- Three of these carry a heated aluminium ring above the base plate of an analyzer and keep its heat from the base.
- The ring's underside is 220 mm above the base. The posts stand on a 155 mm radius, 120° apart.
- Below: an M4 x 20 screw comes up through the 10 mm base. Above: a sunk M4 x 16 comes down through the ring's 6 mm floor.
- A foil heater on the ring's underside leaves a 21 mm hole round each post.
- The ring weighs 1.7 kg and is held at 37 °C; the base is near 25 °C.
- Hands may push the ring sideways with 20 N. Cuvettes turn in its groove with 1 mm of air each side and must not touch.
- 1,200 needed a year.

Heat rules out aluminium. A 20 mm aluminium post would carry about 2.9 W across 12 K, nearly 9 W for three. Stainless steel would carry about 0.3 W each, which the heater could make up, but it is slower to drill and tap. Acetal carries about 5 mW each.

But acetal is soft, so the diameter comes from the sideways push. Held flat at both ends, a 20 mm post 220 mm long gives 25 N/mm. Three give 74 N/mm, and 20 N moves the ring 0.27 mm, well inside the 1 mm gap. At 12 mm diameter it would move about 2 mm and rub. 20 mm also just passes the heater's 21 mm hole.

I cut it from round bar and leave the outside as it comes. Both ends are faced, which sets the ring's height and makes it sit level, and tapped M4, 14 mm deep. Each screw reaches 10 mm in, so neither bottoms.

The model, in CadQuery:

```python
"""Channel post."""

import cadquery as cq

SKIN_FOOT = 30  # the base's underside, above the bench
BASE_T = 10
BASE = SKIN_FOOT + BASE_T
POST_D = 20
CHANNEL_Z = 260


def post(d, length, thread, depth):
    """A length of bar, tapped at both ends."""
    return (
        cq.Workplane("XY")
        .circle(d / 2)
        .extrude(length)
        .faces("<Z")
        .workplane()
        .hole(thread, depth)
        .faces(">Z")
        .workplane()
        .hole(thread, depth)
    )


def make_channel_post():
    return post(POST_D, CHANNEL_Z - BASE, 4, 14)


result = make_channel_post()
```
